- Frees a module from its cage: pulled forward 2.5 mm, it lifts two side flaps, then draws the module out.
- Datum: x from the module's front, y from its middle, z from its underside.
- Housing grooves: floor y ±8.5, z 4.3 to 8.5, deepening to y ±7.7 over x 36.5 to 44.2. Slots lead on behind that to x 46.7, z 5.5 to 7.3. Stop notches at x 38.5 to 43 reach down to z 3.1; above them, pockets at x 38.3 to 43.2, y ±7.5 to ±8.3, reach up to z 9.8. Under the nose, z 0 to 0.5 is free as far as x 8.8, and so are the nose's sides outside y ±8.5, up to z 8.5.
- Flaps: end at x 44.2; they must rise from y 8.2 to 8.875.
- Two return springs, 1.6 across, on y ±7.55, z 6.4, in pockets that reach in to y ±6.7 and back to x 32; their rear ends rest at x 31 and push with up to 2.6 N.
- A soft grip is moulded on in front of x -0.6, at y 7.9 to 9.5, up to z 6.6; it pulls with 30 N.
- 200,000 a year.

Everything lies in narrow grooves along both sides, so one bent strip does the job: two arms and a bridge under the nose. It is 0.4 mm stainless 304 from a progressive die, bent to an inside radius of one thickness.

Each arm steps in by 0.8 mm to leave room for the flap, then ends in a finger 1.6 mm high, bent out at 25°. The 0.675 mm of lift takes about 1.5 mm of the stroke.

Lugs 2 mm long stop the slider at both ends of its travel. At 30 N the step puts 15 x 0.8 = 12 N·mm into a section of 4 x 0.4 mm. That is 112 MPa, about 160 with the direct pull and the lugs bearing 2.7 mm below the arm's middle.

A tab 1.4 mm high, lanced from each arm, takes the spring. At 2.6 N it sees about 87 MPa. The front prongs have three slots each, which the grip's plastic fills.

The part in FreeCAD (millimetres):

```python
"""Latch slider."""

import FreeCAD as App
import Part
from FreeCAD import Vector
from math import cos, radians, sin, tan

WIDTH, HEIGHT, LENGTH = 18.35, 8.5, 78
BASE = 2.3  # the heat-sink face stands so far over the nose block's
TOP = BASE + HEIGHT
STOP_X = LENGTH - 4.2
SHOULDER_X = STOP_X - 29.6  # latch shoulders
STRIP, BEND_R, ARM_Y, ARM_Z, ARM_H, CORNER_R = 0.4, 0.4, 8.8, 6.4, 4, 0.2
BRIDGE_X0, BRIDGE_X1 = 2.5, 8.5
PRONG_X, PRONG_Z0, PRONG_Z1, KEY_SLOT_W, KEY_SLOT_H, KEY_SLOTS = -6.8, 1.3, 5.6, 1, 2.6, (-5.6, -3.6, -1.6)
DIP_X, DIP, DIP_ANGLE = 37, 0.8, 20
DIP_RUN = DIP / tan(radians(DIP_ANGLE))
RAMP_X, RAMP_L, RAMP_ANGLE, RAMP_H = SHOULDER_X + 0.1, 2.4, 25, 1.6
LUG_X0, LUG_X1, LUG_H = 41, 43, 1.2
SPRING_X = 21.5
SPRING_L = 9.5
LANCE_X, LANCE_H, LANCE_Y, LANCE_L, RELIEF = SPRING_X + SPRING_L, 1.4, 6.85, 2.2, 0.5


def arm_line():
    """The middle of a slider arm, seen from above: straight, dipped under the cage's flap, then the ramp."""
    low = ARM_Y - DIP
    return [(PRONG_X, ARM_Y), (DIP_X, ARM_Y), (DIP_X + DIP_RUN, low), (RAMP_X, low), (RAMP_X + RAMP_L * cos(radians(RAMP_ANGLE)), low + RAMP_L * sin(radians(RAMP_ANGLE)))]


def arm_profile():
    """A slider arm seen from the side, from the bridge's rear edge round to its front edge."""
    end, half = SHOULDER_X - 0.2, ARM_H / 2
    tip = [(LUG_X0, half), (LUG_X0, half + LUG_H), (LUG_X1, half + LUG_H), (LUG_X1, half), (end, half), (end, RAMP_H / 2), (RAMP_X + RAMP_L, RAMP_H / 2)]
    return [(BRIDGE_X1, ARM_Z - half), *[(x, ARM_Z - z) for x, z in tip], *[(x, ARM_Z + z) for x, z in tip[::-1]],
            (BRIDGE_X0, ARM_Z + half), (0, PRONG_Z1), (PRONG_X, PRONG_Z1), (PRONG_X, PRONG_Z0), (BRIDGE_X0, PRONG_Z0)]


def strip(points, t, r):
    """The edge view of a bent strip of thickness t and inside radius r along its middle line."""
    line = [Vector(x, y, 0) for x, y in points]
    runs = [(b - a).normalize() for a, b in zip(line, line[1:])]

    def side(offset):
        """One side of the strip: its ends, and the start, middle and end of each bend."""
        shifts = [Vector(-u.y, u.x, 0) * offset for u in runs]
        ends = [line[0] + shifts[0]]
        for i, corner in enumerate(line[1:-1]):
            u, v = runs[i], runs[i + 1]
            half = u.getAngle(v) / 2
            setback = (r + t / 2) * tan(half)
            outward = (u - v).normalize()
            center = corner - outward * ((r + t / 2) / cos(half))
            start = corner - u * setback + shifts[i]
            end = corner + v * setback + shifts[i + 1]
            ends += [start, center + outward * (start - center).Length, end]
        return ends + [line[-1] + shifts[-1]]

    left, right = side(t / 2), side(-t / 2)[::-1]
    edges = []
    for ends, other in ((left, right), (right, left)):
        # Straights and bends take turns
        for i in range(0, len(ends) - 1, 3):
            edges.append(Part.LineSegment(ends[i], ends[i + 1]).toShape())
            if i + 3 < len(ends):
                edges.append(Part.Arc(ends[i + 1], ends[i + 2], ends[i + 3]).toShape())
        edges.append(Part.LineSegment(ends[-1], other[0]).toShape())
    return Part.Face(Part.Wire(edges))


outline = [Vector(x, 0, z) for x, z in [(BRIDGE_X1, 0), *arm_profile(), (BRIDGE_X0, 0)]]
side_view = Part.Face(Part.makePolygon(outline + outline[:1])).extrude(Vector(0, WIDTH, 0))
corners = [e for e in side_view.Edges if abs(e.tangentAt(e.FirstParameter).y) > 0.99]
side_view = side_view.makeFillet(CORNER_R, corners)

arm = strip(arm_line(), STRIP, BEND_R).extrude(Vector(0, 0, TOP))
slider = arm.translated(Vector(0, 0, STRIP + BEND_R)).common(side_view)


def key_slot(x):
    """An upright slot with round ends, cut through along Y."""
    z, r, s = (PRONG_Z0 + PRONG_Z1) / 2, KEY_SLOT_W / 2, (KEY_SLOT_H - KEY_SLOT_W) / 2
    a, b = Vector(x - r, 0, z - s), Vector(x + r, 0, z - s)
    c, d = Vector(x + r, 0, z + s), Vector(x - r, 0, z + s)
    wire = Part.Wire([
        Part.Arc(a, Vector(x, 0, z - s - r), b).toShape(),
        Part.LineSegment(b, c).toShape(),
        Part.Arc(c, Vector(x, 0, z + s + r), d).toShape(),
        Part.LineSegment(d, a).toShape(),
    ])
    return Part.Face(wire).extrude(Vector(0, WIDTH, 0))


key_slots = [key_slot(x) for x in KEY_SLOTS]
slider = slider.cut(key_slots)

# The lanced tab that the spring pushes on
root = LANCE_X - BEND_R
window = Part.makeBox(
    LANCE_L + 2 * RELIEF, WIDTH, LANCE_H + 2 * RELIEF,
    Vector(root - RELIEF, 0, ARM_Z - LANCE_H / 2 - RELIEF),
)
tab = strip(
    [(root - 1, ARM_Y), (LANCE_X + STRIP / 2, ARM_Y), (LANCE_X + STRIP / 2, LANCE_Y)],
    STRIP, BEND_R,
).extrude(Vector(0, 0, LANCE_H)).translated(Vector(0, 0, ARM_Z - LANCE_H / 2))
slider = slider.cut(window).fuse(tab).removeSplitter()

bridge = strip(
    [(ARM_Y, 2), (ARM_Y, STRIP / 2), (-ARM_Y, STRIP / 2), (-ARM_Y, 2)],
    STRIP, BEND_R,
).extrude(Vector(0, 0, BRIDGE_X1 - BRIDGE_X0))
# Stand the strip's edge view in the YZ plane
bridge.Placement = App.Placement(Vector(BRIDGE_X0, 0, 0), App.Rotation(Vector(1, 1, 1), 120))

other_arm = slider.mirror(Vector(0, 0, 0), Vector(0, 1, 0))
result = bridge.multiFuse([slider, other_arm]).removeSplitter()
Part.show(result)
```
